Close the front of a freezer's machine bay, so that the fan draws room air only through a 370 × 284 mm filter. Measure x from the centre plane, z from the bay floor's underside and y back from its front edge. The bay is 1,030 mm wide over its 2 mm side walls; the cabinet's front face is at y 55, and the door swings past at z 360. The filter is centred at x 275, z 184, and its rails and the condenser behind share 4.2 mm screws at x 77 and 473, z 32 and 338. A lift-off grille hangs on 6 mm studs at x ±496, z 292, and is held by magnets at x ±497, z 107 and 247. A 12 mm door contact looks up at x -430, y 19, and a snap-in switch for a 19.4 × 13 mm cut-out sits at x -465, z 215. We build 3,000 a year.

This piece is an air barrier, a mount for the grille and a small roof, so I make it one folded steel sheet. The steel is 2 mm DC01, which can be welded to the bay and gives the glued magnets a flat seat. At 3,000 a year it is laser-cut and folded, then powder-coated.

The face is 1,026 × 354 mm, which leaves 6 mm under the door. Its top edge folds back 57 mm, as far as the cabinet's front face. That roofs the part of the bay in front of the cabinet and gives the door contact a level seat, in a 12.4 mm hole.

The air window is 350 × 270 mm. The filter therefore overlaps it by 10 mm at the sides and at least 6 mm above and below, so little air slips round. The four rail holes are 5 mm, clear for the screws, which bite in the condenser's plates behind. Cut edges are broken 0.2 mm, because hands reach in here for the filter.

The model, in CadQuery:

```python
"""Bulkhead.

The origin is the middle of the sheet's front face; x runs opposite to the bay's x, y up and z back.
Heights in the machine, such as COIL_Z, count from the room's floor, 75 below the bay floor's underside;
depths, such as DECK_FRONT, count from the cabinet's front face.
"""

import cadquery as cq

WIDTH = 1030
CLEARANCE, DECK_TOP = 75, 435
EDGE_BREAK = 0.2  # on the panels' cut edges that a hand meets
DECK_FRONT = -55
FRAME_T = 2
DECK_H = DECK_TOP - CLEARANCE
FACE, FASCIA_H = DECK_FRONT - FRAME_T, DECK_H - 6
FASCIA_W = 1024
COIL_X = 275
COIL_Z = 260
FILTER = (370, 286, 12)
ROCKER_CUT = (19.4, 13)


def corners(x, y):
    return [(i * x, j * y) for i in (-1, 1) for j in (-1, 1)]


def on_sheet(x, z):
    """A place on the bulkhead's sheet, from its x and height in the machine."""
    return (-x, z - CLEARANCE - FASCIA_H / 2)


BATTERY_SWITCH = on_sheet(-465, 290)
DOOR_SENSOR = (430, FASCIA_H / 2, -36 - FACE)
RAIL_SCREWS = [on_sheet(COIL_X + x, COIL_Z + z) for x, z in corners(198, 153)]
PEGS = [(s * (FASCIA_W / 2 - 16), 115) for s in (-1, 1)]


def run_along(edge):
    """A square section, corner outward, run along a straight edge."""
    start, end = edge.startPoint(), edge.endPoint()
    plane = cq.Plane(origin=start, normal=end - start)
    return cq.Workplane(plane).polygon(4, 2 * EDGE_BREAK).extrude(edge.Length())


# Sheet with one flange, bent at an inside radius of its thickness
length = WIDTH - 2 * FRAME_T
top = FASCIA_H / 2
bend_y, bend_z = top - 2 * FRAME_T, 2 * FRAME_T
body = (
    cq.Workplane("YZ", origin=(-length / 2, 0, 0))
    .moveTo(-top, 0)
    .lineTo(bend_y, 0)
    .tangentArcPoint((top, bend_z), relative=False)
    .lineTo(top, -FACE)
    .lineTo(top - FRAME_T, -FACE)
    .lineTo(top - FRAME_T, bend_z)
    .tangentArcPoint((bend_y, FRAME_T), relative=False)
    .lineTo(-top, FRAME_T)
    .close()
    .extrude(length)
)
outline = (
    body.faces("<X or >X or <Y or >Z")
    .edges("%LINE")
    .filter(lambda e: e.Length() > 1.5 * FRAME_T)
    .vals()
)

# Openings for the filter and the battery switch
filter_cut = (
    cq.Workplane("XY")
    .center(*on_sheet(COIL_X, COIL_Z))
    .rect(FILTER[0] - 20, FILTER[1] - 16)
    .extrude(FRAME_T)
)
rocker_cut = cq.Workplane("XY").center(*BATTERY_SWITCH).rect(*ROCKER_CUT).extrude(FRAME_T)
body = body.cut(filter_cut).cut(rocker_cut)

# Holes for the rail screws, the pegs and the door sensor
body = body.cut(cq.Workplane("XY").pushPoints(RAIL_SCREWS).circle(5 / 2).extrude(FRAME_T))
body = body.cut(cq.Workplane("XY").pushPoints(PEGS).circle(6 / 2).extrude(FRAME_T))
body = body.cut(cq.Workplane("XZ", origin=DOOR_SENSOR).circle(12.4 / 2).extrude(FRAME_T))

# Breaks the sheet's cut edges on both faces, all but those of round holes
rims = outline + filter_cut.edges("not |Z").vals() + rocker_cut.edges("not |Z").vals()
for rim in rims:
    body = body.cut(run_along(rim))

# Round the bend, to just short of its flats
short = 0.06 * 90
bend_breaks = (
    cq.Workplane("XZ", origin=(0, bend_y, bend_z))
    .pushPoints([(s * length / 2, -r) for s in (-1, 1) for r in (FRAME_T, 2 * FRAME_T)])
    .polygon(4, 2 * EDGE_BREAK)
    .revolve(90 - 2 * short, (0, 0), (1, 0))
    .rotate((0, bend_y, bend_z), (1, bend_y, bend_z), short)
)
body = body.cut(bend_breaks)

result = body
```
